A 2.4 mm bundle of fine wires enters a robot finger just above its knuckle and has to be held there, so that the plug further up feels nothing. One jaw is already fixed to the finger; design the loose one.

Datum is the bundle's centreline in the parting face, level with the screws. The fixed jaw's face is 12 mm wide and reaches 2.5 mm above and 2.5 mm below the datum. It has pilot holes for 1.6 mm thread-forming screws 3.5 mm to each side. Its half of the bundle's groove is 1.05 mm in radius from the datum up, and flares at 6 mm radius below it.

The bundle pulls downward with up to 2.2 N. Below the clamp it swings with every curl and spread of the finger, up to about 23° from the groove's line, and may bend no tighter than 7 mm on its centreline. Dry indoor use. Quantity: 120 a year.

The pull is small; the wires' fatigue at the edge of the clamp matters more. Over the upper 2.5 mm the jaw has a half-round groove of 1.05 mm radius. With a matching groove opposite, that closes to 2.1 mm on a 2.4 mm bundle, a squeeze of 0.3 mm.

Below the screws the groove opens in a bell mouth with a 6 mm flare. Over its 2.5 mm of height the flare turns through 24.6°, just more than the bundle's swing. The bundle rolls onto it at about 7 mm on its centreline instead of folding over a corner.

The jaw covers the fixed one's face, 12 × 5 mm, and is 2.4 mm thick. Two countersunk 1.8 mm holes at ±3.5 mm leave about 1.5 mm of wall beside the gripping groove. I sinter it from PA12 powder: it is softer than metal against the wires, and the flared groove comes without a form tool.

The model, in CadQuery:

```python
"""Bundle clamp. The brief's datum lies at (0, 16, 18); z points up, and y away from the fixed jaw."""

import math
import cadquery as cq

SIDES = (-1, 1)
SADDLE_R = 6
BUNDLE_D = 2.4
ANCHOR_Z, ANCHOR_Y, ANCHOR_HALF, ANCHOR_FLARE = (18, 20.5), (6.2, 12.2, 16), 6, 2.5  # z of the screws and of the jaw's top; y, of which only the last, the parting face, is used here; the jaw's half width; the bell mouth's height
JAW_T = 2.4
JAW_SCREW_X = 3.5
GRIP = 0.3
CLEARANCE = {1.6: 1.8, 2: 2.2, 2.5: 2.7, 3: 3.2, 4: 4.3}
SUNK_HEAD = {1.6: 3.6, 2: 4.5, 2.5: 5.6, 3: 6.7, 4: 9}  # the head's cone, carried up to its top

JAW_SCREWS = [(0, s * JAW_SCREW_X) for s in SIDES]


def jaw(y):
    """One side of the bundle's clamp on the finger; the groove opens in a bell mouth toward the knuckle."""
    r, (grip, top) = (BUNDLE_D - GRIP) / 2, ANCHOR_Z
    bottom = grip - ANCHOR_FLARE
    mouth_r = r + SADDLE_R - math.sqrt(SADDLE_R**2 - ANCHOR_FLARE**2)
    groove = (
        cq.Workplane("XZ", origin=(0, ANCHOR_Y[2], 0))
        .moveTo(0, top)
        .lineTo(r, top)
        .lineTo(r, grip)
        .tangentArcPoint((mouth_r, bottom), relative=False)
        .lineTo(0, bottom)
        .close()
        .revolve(360, (0, 0), (0, 1))
    )
    return (
        cq.Workplane("XY", origin=(0, y[0], bottom))
        .box(2 * ANCHOR_HALF, y[1] - y[0], top - bottom, centered=(True, False, False))
        .cut(groove)
    )


clamp = jaw((ANCHOR_Y[2], ANCHOR_Y[2] + JAW_T))
clamp = (
    clamp.copyWorkplane(cq.Workplane("ZX", origin=(0, ANCHOR_Y[2] + JAW_T, ANCHOR_Z[0])))
    .pushPoints(JAW_SCREWS)
    .cskHole(CLEARANCE[1.6], SUNK_HEAD[1.6], 90)
)

result = clamp
```
